An oil gauge stands on a transformer's cover, and this is its body. Heights are from the cover's top.

- Foot: screws into a socket tapped M42 × 1.5, whose mouth is at 16, and presses a flat seal at 6, from 2.5 mm thick down to 2 mm. An M5 set screw through the socket's rear, at 11, then keeps the tube from turning.
- Top: at 286, with a head tapped M42 × 1.5 that screws 12 mm down over it and carries a relief valve.
- A float 25 mm across rises and falls inside by 81 mm. Its coloured marker, 26.5 mm across, spans 204 to 286 when the tank is full.
- A glass tube, 34 mm outside and 28 inside, 92 mm long, sits behind the viewing openings with a seal 2.5 mm thick at each end, squeezed to 2 mm. The head presses it down.
- "Full" must be readable from the left, the right and the rear.
- Oil at up to 0.17 bar; sun and rain outside.
- One per transformer, 1,000 a year.

Both ends need threads and sealing faces on one axis, so the body is turned, in 6061 aluminium, which cuts easily and stands the weather under a powder coat. The threads are masked.

The outside is 42 mm throughout, so each M42 × 1.5 thread, 14 mm long, is cut straight on it. The 28 mm bore clears the marker by 0.75 mm all round and matches the glass. From 190 upward it is opened to 34.5 mm. That makes a ledge for the lower seal, and the depth of 96 mm holds the 92 mm glass and both seals, squeezed to 2 mm. Under the upper thread nearly 3 mm of wall remain, ample for 0.17 bar.

Four windows, 24 mm high and 16 mm wide, are milled at left, rear, right and front, from 207 to 231. A full tank's marker starts at 204 and fills them; with the float down it ends at 205 and they are clear. Nobody needs to read the front one, but the foot's thread stops the tube at any angle. With only three windows, to face them correctly could take half a turn, or 0.75 mm, while the seal is squeezed by only 0.5 mm. With four, an eighth of a turn, or 0.19 mm, is enough, and the seal stays squeezed by 0.3 to 0.7 mm. The corners have 4.5 mm radii, for an ordinary milling cutter. A shallow groove runs round the tube at 203.

CAD program (build123d, mm):

```python
"""Gauge tube. Bored out at the top for the glass."""

from build123d import *

UP = (0, 0, 1)
LEFT = (-1, 0, 0)
RIGHT = (1, 0, 0)
FRONT = (0, -1, 0)
REAR = (0, 1, 0)
MOUTH = 0.5  # chamfer at the bore's upper mouth
SEAL_GAP = 2  # a seal's thickness, squeezed
GAUGE_D = 42
GAUGE_BORE = 28
GAUGE_TOP = 286
SOCKET_FLOOR = 4
GLASS_Z = 190
GLASS_D = 34
GAUGE_FOOT_Z = SOCKET_FLOOR + SEAL_GAP
SEAM_Z, SEAM_W, SEAM_D = 203, 1.5, GAUGE_D - 1
WINDOW_WAYS = (LEFT, REAR, RIGHT, FRONT)  # with four, an eighth of a turn at most sets them straight
WINDOW_R = 4.5
WINDOW_Z = 219
WINDOW_W = 16
WINDOW_H = 24


def outline(points, plane=Plane.XY):
    """A closed sketch through the points; a third number rounds that corner."""
    with BuildSketch(plane) as sketch:
        with BuildLine():
            Polyline([point[:2] for point in points], close=True)
        make_face()
        for u, v, *radius in points:
            if radius:
                fillet(sketch.vertices().sort_by_distance((u, v, 0))[0], radius[0])
    return sketch.sketch


def disc(d, z0, z1, mode=Mode.ADD):
    """A cylinder on the z axis of the piece being built."""
    with Locations((0, 0, (z0 + z1) / 2)):
        Cylinder(d / 2, z1 - z0, mode=mode)


def bore(d, z0, z1):
    disc(d, z0, z1, Mode.SUBTRACT)


def groove(root_d, z, width):
    """A groove round the piece being built, from z upward."""
    revolve(outline([(root_d / 2, z), (2 * root_d, z), (2 * root_d, z + width), (root_d / 2, z + width)], Plane.XZ), mode=Mode.SUBTRACT)


def rims(piece, d, *heights):
    """The round edges of that diameter at those heights."""
    return [e for e in piece.edges().filter_by(GeomType.CIRCLE) if abs(e.radius - d / 2) < 1e-3 and any(abs(e.arc_center.Z - z) < 1e-3 for z in heights)]


with BuildPart() as piece:
    disc(GAUGE_D, GAUGE_FOOT_Z, GAUGE_TOP)
    chamfer(rims(piece, GAUGE_D, GAUGE_FOOT_Z, GAUGE_TOP), 1)
    groove(SEAM_D, SEAM_Z, SEAM_W)
    Hole(GAUGE_BORE / 2)
    bore(GLASS_D + 0.5, GLASS_Z, GAUGE_TOP)
    chamfer(rims(piece, GLASS_D + 0.5, GAUGE_TOP), MOUTH)
    for way in WINDOW_WAYS:
        with BuildSketch(Plane((0, 0, WINDOW_Z), x_dir=UP, z_dir=way)):
            RectangleRounded(WINDOW_H, WINDOW_W, WINDOW_R)
        extrude(amount=GAUGE_D, mode=Mode.SUBTRACT)

result = piece.part
```
